Blocks are needed to hold servo-size units above the deck of a small robot, one block under the plain end of each unit; 40 a year. Datum: middle of the block's foot, with the unit toward −y.
- The unit is 20 mm wide, and its ears must rest 16 mm above the deck.
- The deck's window for the unit ends at y = −5 mm; the block must not overhang it.
- M3 screws pass through ear, block and deck at (±5, −0.75) mm.
- The deck has holes for 2 mm pins at (±7.5, 2.5) mm.
- In a jam the unit is pushed sideways with up to 180 N, 41 mm above the deck, shared with a block at its other end.

The height and the hole pattern are given; what remains is a block that stands firm sideways. I cut it from 10 mm ABS sheet, standing on its edge, so the router gives the 20 × 16 mm face and the sheet gives the depth. It glues well to a deck of the same plastic.

The 20 mm width matches the unit and resists the sideways push. Each block takes 180 × 41/2 = 3700 N mm; over 10 × 20²/6 = 667 mm³ that puts 5.5 MPa on the glue line, before the screws help.

The screw holes are 3.4 mm, since each screw passes several pieces. Two 2 mm dowels, 4.5 mm deep, place the block while the glue sets. They sit behind and outside the screws, clear of their holes.

The part in CadQuery (millimetres):

```python
"""Riser."""

import cadquery as cq

SHEET = 10
M3_FREE = 3.4  # ISO 273 medium, where a screw passes several pieces
SERVO_L = 40.4
SERVO_W = 20
EAR_PITCH = 49.5
EAR_GAP = 10
WINDOW_PLAY = 0.6
WINDOW = (SERVO_W + WINDOW_PLAY, SERVO_L + WINDOW_PLAY)
RISER_H = 16
RISER_DOWELS = [(-7.5, 2.5), (7.5, 2.5)]
DOWEL_IN = 4.5
DOWEL_SEAT = 2.05
RISER_HOLE_Y = (SHEET + WINDOW[1] - EAR_PITCH) / 2  # from the riser's middle, so that its face is flush with the window
hole_x = EAR_GAP / 2
hole = M3_FREE

dowels = cq.Workplane("XY").pushPoints(RISER_DOWELS).circle(DOWEL_SEAT / 2).extrude(DOWEL_IN)

riser = (
    cq.Workplane("XY")
    .box(SERVO_W, SHEET, RISER_H, centered=(True, True, False))
    .faces(">Z")
    .workplane(origin=(0, 0, 0))
    .pushPoints([(e * hole_x, -RISER_HOLE_Y) for e in (-1, 1)])
    .hole(hole)
    .cut(dowels)
)

result = riser
```
